One of two posts of a yoke in which a tilting cradle hangs. It carries one bearing and ends the tilt in both directions. 100 a year.

Datum: middle of the post's foot, x forward, z up.

- Stands on a steel plate 80 mm long in x.
- Bearing: a bronze bush with a 20 mm press seat at (0, 186), in line with the bush of the opposite post.
- A gusset inside has two tabs, 6 × 14 mm, centred at z 18 and 46.
- The cradle has a flat ledge that passes over the post. Its underside lies 17 mm above the tilt axis and reaches 40 mm fore and aft.
- The ledge must land on the post at 29° nose-down and at 22° nose-up, and pass freely between.
- At a stop the drive pushes with up to 46 N m.
- Jolts: 300 N at the bearing, any way in the post's plane.
- Outdoors, with disinfectant.

Bearing and stops can share one flat plate, so the stops cost only a longer cut. It is 6 mm mild steel S235, laser-cut, welded into the yoke and coated. The bush hole is reamed after welding, in line with the opposite post.

Two horns grow from the sides. Their top faces slope at 29° and 22°, so the ledge lands flat, 26 to 38 mm from the point on it nearest the axis. At a mean 32 mm the drive presses with 46 / 0.032 = 1,440 N, or 20 MPa on 12 × 6 mm.

Between the stops the ledge must pass, so the head ends 14 mm above the axis, with 14 mm corners. That leaves 4 mm of metal over the bush.

The foot is 72 mm wide. A 300 N jolt bends it with 300 × 186 / (6 × 72² / 6) = 11 MPa. Slots of 6.3 × 14.3 mm locate the gusset.

CAD program (FreeCAD, mm):

```python
"""Left upright. The cradle's ledge, called its ear here, lands on one of its two horns at each pitch stop.
It is drawn flat: x forward, y up, with the foot at y = 394 and the middle of the plate's thickness at z = 0."""

import math
import FreeCAD as App
import Part
from FreeCAD import Vector


def polar(radius, angle, centre=(0, 0)):
    return (centre[0] + radius * math.cos(math.radians(angle)), centre[1] + radius * math.sin(math.radians(angle)))


RIM_Z = 368
DECK_GAP = 2
DECK_T = 3
DECK_Z = RIM_Z + DECK_GAP + DECK_T
PITCH_Z = 580
PITCH_RANGE = (-27, 20)
PITCH_STOPS = (PITCH_RANGE[0] - 2, PITCH_RANGE[1] + 2)
PLATE_T = 6
SLEW_HUB_H = 15
YOKE_Z = DECK_Z + SLEW_HUB_H
YOKE_WIDTH = 72
GUSSET_TABS = (18, 46)
YOKE_TOP = YOKE_Z + PLATE_T
CRADLE_T = 5
CRADLE_EAR = 22
TRUNNION_SEAT = 20


def outline(points, z):
    """A face through points, at height z. A third number rounds that corner."""
    corners, edges = [], []
    for k, point in enumerate(points):
        here, size = Vector(point[0], point[1], z), point[2] if len(point) > 2 else 0
        if not size:
            corners.append((here, None, here))
            continue
        before, after = points[k - 1], points[(k + 1) % len(points)]
        back = (Vector(before[0], before[1], z) - here).normalize()
        on = (Vector(after[0], after[1], z) - here).normalize()
        half = back.getAngle(on) / 2
        reach = size / math.tan(half)
        middle = here + (back + on).normalize() * (size / math.sin(half) - size)
        corners.append((here + back * reach, middle, here + on * reach))
    for (start, middle, end), following in zip(corners, corners[1:] + corners[:1]):
        if middle is not None:
            edges.append(Part.Arc(start, middle, end).toShape())
        if (following[0] - end).Length > 1e-6:
            edges.append(Part.LineSegment(end, following[0]).toShape())
    return Part.Face(Part.Wire(edges))


def plate(points):
    return outline(points, -PLATE_T / 2).extrude(Vector(0, 0, PLATE_T))


def upright(horns):
    half = [(YOKE_WIDTH / 2, YOKE_TOP), (YOKE_WIDTH / 2 - 4, 488, 10), (29, 496, 10), (29, PITCH_Z - 18, 10), (9, PITCH_Z + 14, 14)]
    body = plate(half + [(-p[0], *p[1:]) for p in half[::-1]])
    body = body.fuse(plate(horns)).removeSplitter()
    cuts = [Part.makeCylinder(TRUNNION_SEAT / 2, 80, Vector(0, PITCH_Z, -40))]
    for z in GUSSET_TABS:
        width, height = PLATE_T + 0.3, 14.3
        cuts.append(Part.makeBox(width, height, 10, Vector(-width / 2, YOKE_TOP + z - height / 2, -5)))
    return body.cut(cuts).removeSplitter()


horns = []
for end, elevation in zip((1, -1), PITCH_STOPS):
    ear = polar(CRADLE_EAR - CRADLE_T, 90 + elevation, (0, PITCH_Z))
    root, tip = (polar(end * reach, elevation, ear) for reach in (26, 38))
    horns += [(end * 29, PITCH_Z - 40), (tip[0], tip[1] - 10, 6), tip, root][::end]

result = upright([*horns[:4], (0, PITCH_Z - 4), *horns[4:]])
Part.show(result)
```
